The shaft of an outrunner motor that carries a drone's propeller: 3600 rpm, 344 N of thrust pulling upward, outdoors. Eight per machine, 800 a year.

Measure from the propeller's seat, down negative.

- The aluminium rotor bell fills 0 to -13, with a 15 mm bore. It turns with the shaft, and takes motor torque to the propeller directly, so the shaft carries none. Thrust must pass from bell to shaft.
- Two 6002 bearings, 15 mm bore, sit at -13 to -22 and -29 to -38, with a spacer between. The shaft must pull upward on the lower one's underside.
- A fixed cover closes the housing at -43.5.
- The propeller's hub has a recess above the seat, 22 mm across and 3.3 deep, and needs centring.

Thrust sets the form: a head on top that the bell pushes against, and a circlip below that lifts the lower bearing. The head is 21.9 mm across and 3 high, so it also centres the propeller in its 22 mm recess.

The circlip's groove is 14.3 mm in diameter, with its upper edge at -38. Its shoulder bears 344 N on 16 mm2, or 21 MPa. The shaft ends at -42.5, 1 mm above the cover.

Stainless 420 resists rain and can be hardened, here to 48 HRC, so that the bearing seats do not fret. The shaft is turned, hardened, then ground to 15 mm on the seats. In the bell it is 15.04, for a press fit.

An 8 mm bore runs right through. It takes 28% off the section, and only 8% off the bending stiffness.

The model, in CadQuery:

```python
"""Motor shaft."""

import math
import cadquery as cq

LEAD_IN = 0.5


def stepped(*stations, chamfer=LEAD_IN):
    """A turned outline (radius, height) from height, diameter, height, ... height; outer corners get a lead-in."""
    heights, radii = stations[::2], [d / 2 for d in stations[1::2]]
    points = []
    for k, r in enumerate(radii):
        low, high = heights[k], heights[k + 1]
        steps = [r - radii[j] if 0 <= j < len(radii) else math.inf for j in (k - 1, k + 1)]
        first, last = (step > 1.5 * chamfer and high - low > 3 * chamfer for step in steps)
        points += [(r - chamfer, low), (r, low + chamfer)] if first else [(r, low)]
        points += [(r, high - chamfer), (r - chamfer, high)] if last else [(r, high)]
    return points


BEARING_BORE = 15
BEARING_W = 9
BEARING_Z = 7
SPACER_L = 7
BELL_Z = BEARING_Z + 2 * BEARING_W + SPACER_L
BELL_TOP = 13
PROP_Z = BELL_Z + BELL_TOP
SHAFT_HEAD_D, SHAFT_HEAD, SHAFT_BORE, SHAFT_PRESS, SHAFT_END = 22, 3, 8, 0.04, 2.5
CLIP_T, CLIP_GROOVE = 1, 14.3  # DIN 471 for a 15 shaft
SHAFT_OUT = stepped(SHAFT_END - PROP_Z, BEARING_BORE, BEARING_Z - PROP_Z - CLIP_T - 0.1, CLIP_GROOVE, BEARING_Z - PROP_Z,
                    BEARING_BORE, -BELL_TOP, BEARING_BORE + SHAFT_PRESS, 0, SHAFT_HEAD_D - 0.1, SHAFT_HEAD)

shaft = (
    cq.Workplane("XZ")
    .polyline([(0, SHAFT_END - PROP_Z), *SHAFT_OUT, (0, SHAFT_HEAD)])
    .close()
    .revolve(360, (0, 0, 0), (0, 1, 0))
    .faces(">Z")
    .workplane(origin=(0, 0, SHAFT_HEAD))
    .hole(SHAFT_BORE)
)

result = shaft
```
